- Intermediate gear of a drive-wheel gearbox in a floor robot. Two turn in each gearbox, and one design should serve both places.
- The train: a 12-tooth brass pinion on the motor, then the two intermediate shafts, then a 48-tooth output gear. Module 0.6, all shafts in line at 0, 16.8, 33.6 and 51.6 mm from the motor's.
- Total reduction wanted: about 54.
- Heights above the motor's face: brass pinion 1.9 to 5.4 mm, output gear 8.9 to 12.5 mm.
- Fixed steel pins of 2 mm, between bosses with end faces at 2.0 and 9.2 mm on the first and 5.4 and 12.6 mm on the second.
- Output torque 0.1 N m in steady running, 0.3 N m at peak; motor about 5,400 rpm.
- Greased, closed case.
- 600,000 a year.

The last stage can give 48/12 = 4, which leaves 13.5 for the two before it, or 3.67 each. At 16.8 mm between shafts that is 44 teeth on 12. Both shafts can then carry the same gear: a 44-tooth wheel 3 mm wide and a 12-tooth pinion 4 mm wide. Its 7 mm length leaves 0.2 mm of end play on either pin.

A 12-tooth pinion would be undercut at its roots, so it is shifted out by 0.3 module and the wheel in by the same, which keeps the shaft distance.

At peak the second pinion carries 0.3/4 = 0.075 N m, or 21 N at its pitch radius of 3.6 mm. With a form factor of 0.3, the root sees 21/(3.6 × 0.6 × 0.3) = 32 MPa, which moulded acetal takes for short peaks. Acetal also runs on the steel pin without a bush, in a 2.15 mm bore.

The part in CadQuery (millimetres):

```python
"""Wheel cluster. Z = 0 is the wheel's underside, 2.1 mm above the motor's face on the first pin and 5.5 mm on the second."""

import math
import cadquery as cq

WHEEL_TRAIN = 0.6, [(12, 44), (12, 44), (12, 48)]
SHIFT, BACKLASH = 0.3, 0.07  # pinions shifted out, wheels in; backlash off each gear


def polar(r, angle):
    return r * math.cos(math.radians(angle)), r * math.sin(math.radians(angle))


def teeth(plane, module, count, shift, first=0):
    """Involute outline, 20 degrees; a tooth points along the angle first."""
    pitch = module * count / 2
    base, tip, root = pitch * math.cos(math.radians(20)), pitch + module * (1 + shift), pitch - module * (1.25 - shift)
    middle = (base + tip) / 2
    thick = module * (math.pi / 2 + 2 * shift * math.tan(math.radians(20))) - BACKLASH

    def involute(r):
        a = math.acos(min(base / r, 1))
        return math.tan(a) - a

    def flank(r, k, way):
        half = math.degrees(thick / (2 * pitch) + involute(pitch) - involute(r))
        return polar(r, first + 360 * k / count + way * half)

    outline = plane.moveTo(*flank(root, 0, -1))
    for k in range(count):
        if k > 0:
            outline = outline.lineTo(*flank(root, k, -1))
        outline = (
            outline.lineTo(*flank(base, k, -1))
            .threePointArc(flank(middle, k, -1), flank(tip, k, -1))
            .lineTo(*flank(tip, k, 1))
            .threePointArc(flank(middle, k, 1), flank(base, k, 1))
            .lineTo(*flank(root, k, 1))
        )
    return outline.close()


def wheel_teeth(plane, module, count):
    return teeth(plane, module, count, -SHIFT, 180 + 180 / count)


wheel_z = (0, 3)
pinion_z = (3, 7)
pin = 2

module, stages = WHEEL_TRAIN
wheel = wheel_teeth(cq.Workplane("XY", origin=(0, 0, wheel_z[0])), module, stages[0][1]).extrude(wheel_z[1] - wheel_z[0])
pinion = teeth(cq.Workplane("XY", origin=(0, 0, pinion_z[0])), module, stages[1][0], SHIFT).extrude(pinion_z[1] - pinion_z[0])

result = (
    wheel.union(pinion)
    .faces(">Z")
    .workplane(origin=(0, 0, 0))
    .hole(pin + 0.15)
)
```
